On the sloping rear face of a robotic mower, this cover frames a touch screen and carries the flap that protects it. Take the cover's middle on its back plane, 1 mm off the panel, as datum. The screen module is 105.5 × 67 × 5 mm, with 97 × 56 mm to be seen. A stick-on key 16 mm across and 0.8 mm thick, with a flat tail, sits 65 mm to the right. The panel, 3 mm thick, has 3.2 mm holes 74 mm to each side, 29 mm below and 22 mm above the middle, reached from inside, for 2.9 × 9.5 mm tapping screws. A foam gasket 1.5 mm thick, with a 7 mm hole at each, must end up 1 mm thick. The flap's cheeks are 167 mm apart; it turns on two 3 mm pins, 33 mm up and 6 mm out, and its plate lies 11.5 mm out. Sun, rain and frost reach it. Volume: 2,000 a year.

Outdoor exposure and a visible face point to ASA, and the bosses, window and hinge seats to one injection moulding with 2.5 mm walls.

The body is 166 × 76 × 11 mm, which leaves 0.5 mm to the flap's cheeks and to its plate. The screen is glued all round, to hold it and keep rain out, against the inside of the front, which overlaps it by about 4 mm at the sides and 5.5 mm above and below. The window's edges slope outward at 20 degrees, so a finger reaches the screen's border.

Four bosses pass through the gasket and land on the panel. They set the gasket to 1 mm however hard the screws are tightened, and screws from inside leave no heads outside.

The hinge pins are glued into solid blocks at the upper corners, in 3.05 mm seats. These are a loose fit and run through into the cover's room, so the glue both holds the pins and keeps rain out. The top edge is rounded at 5 mm about the hinge line, so the flap can swing past it. A recess 0.8 mm deep sets the key flush, with a 5 mm hole for its tail.

The part in build123d (millimetres):

```python
"""Screen bezel."""

import math
from build123d import *

SIDES = (-1, 1)  # left, right
WALL = 3
ROOT = WALL / 4
BEZEL = (166, 76)
BEZEL_R = 4
BEZEL_H = 11
COVER_WALL = 2.5
COVER_CORNER = COVER_WALL / 2
GASKET_T = 1
BEZEL_SCREWS = [(sx * 74, y) for sx in SIDES for y in (-29, 22)]
WINDOW = (97, 56)
KEY_AT = (65, 0)
KEY_D = 16
HINGE_Y = 33
HINGE_Z = 6
HINGE_SEAT = 3.05
PILOT_SMALL = 2.3


def rod(d, z0, z1, x=0, y=0):
    return Solid.make_cylinder(d / 2, abs(z1 - z0), Plane((x, y, min(z0, z1))))


def peg(d, z0, z1, x=0, y=0, draft=1):
    """A boss or core pin of diameter d at z0, which narrows toward z1 by its draft."""
    tip = d / 2 - abs(z1 - z0) * math.tan(math.radians(draft))
    return Solid.make_cone(*((d / 2, tip) if z1 > z0 else (tip, d / 2)), abs(z1 - z0), Plane((x, y, min(z0, z1))))


def block(x0, x1, y0, y1, z0, z1):
    return Solid.make_box(abs(x1 - x0), abs(y1 - y0), abs(z1 - z0), Plane((min(x0, x1), min(y0, y1), min(z0, z1))))


def drafted(face, z0, z1, draft=1):
    """An outline at z0, drawn to z1 and narrowing by its draft."""
    with BuildPart(mode=Mode.PRIVATE) as prism:
        extrude(Pos(0, 0, z0) * face, abs(z1 - z0), dir=(0, 0, z1 - z0), taper=draft)
    return prism.part.solid()


def outline(points, radius=0):
    """A flat polygon, counter-clockwise; a point's third number is its own corner radius."""
    face = Face(Wire.make_polygon([p[:2] for p in points]))
    for p in points:
        if r := p[2] if len(p) > 2 else radius:
            face = face.fillet_2d(r, [face.vertices().sort_by_distance(p[:2])[0]])
    return face if face.normal_at().Z > 0 else -face


def rounded(length, width, radius, x=0, y=0):
    return outline([(x + i * length / 2, y + k * width / 2) for i, k in ((-1, -1), (1, -1), (1, 1), (-1, 1))], radius)


def corners(solid, where=lambda middle: True, way=1):
    """The sharp edges of a solid whose middles lie where asked: its inside corners (1) or its outside ones (-1)."""
    seen, sharp = {}, ShapeList()
    for face in solid.faces():
        for edge in (e for e in face.edges() if where(e @ 0.5)):
            normal = face.normal_at(edge @ 0.5)
            if edge in seen and way * normal.cross(seen[edge]).dot(edge % 0.5) < -0.25:
                sharp.append(edge)
            seen[edge] = normal
    return sharp


def blended(solid, radius, where=lambda middle: True, way=1):
    return solid.fillet(radius, corners(solid, where, way))


def bezel_body(wall):
    """Its top edge is round about the flap's hinge."""
    x, y = BEZEL[0] / 2 - wall, BEZEL[1] / 2 - wall
    side = outline([(-y - 1, 0, 0), (y + 0.15, 0, 0), (y, BEZEL_H - wall, BEZEL_H - HINGE_Z - wall), (-y - 1, BEZEL_H - wall, 0)])
    return drafted(rounded(2 * x, 2 * y + 4, BEZEL_R - wall, 0, 2), 0, BEZEL_H - wall) & Solid.extrude(Plane.YZ.offset(-100) * side, (200, 0, 0))


roof = BEZEL_H - COVER_WALL
with BuildPart() as bezel:
    add(bezel_body(0))
    room = blended(bezel_body(COVER_WALL), COVER_CORNER, lambda p: p.Z > 1, -1)
    add(room.cut(*[block(s * (BEZEL[0] / 2 - 6), s * 90, HINGE_Y - 4, 40, HINGE_Z - 3.5, BEZEL_H) for s in SIDES]), mode=Mode.SUBTRACT)
    add([peg(6.4, roof + 0.5, -GASKET_T, *p) for p in BEZEL_SCREWS])
    fillet(corners(bezel.part, lambda p: p.Y < HINGE_Y - 6), ROOT)
    add([*[peg(PILOT_SMALL, -GASKET_T, roof, *p, draft=0.5) for p in BEZEL_SCREWS], drafted(rounded(*WINDOW, 1), roof, BEZEL_H, -20), rod(KEY_D + 0.4, BEZEL_H - 0.8, BEZEL_H, *KEY_AT), rod(5, roof, BEZEL_H, *KEY_AT)], mode=Mode.SUBTRACT)
    add([Location((s * BEZEL[0] / 2, HINGE_Y, HINGE_Z), (0, -90 * s, 0)) * rod(HINGE_SEAT, -1, 7) for s in SIDES], mode=Mode.SUBTRACT)

result = bezel.part
```
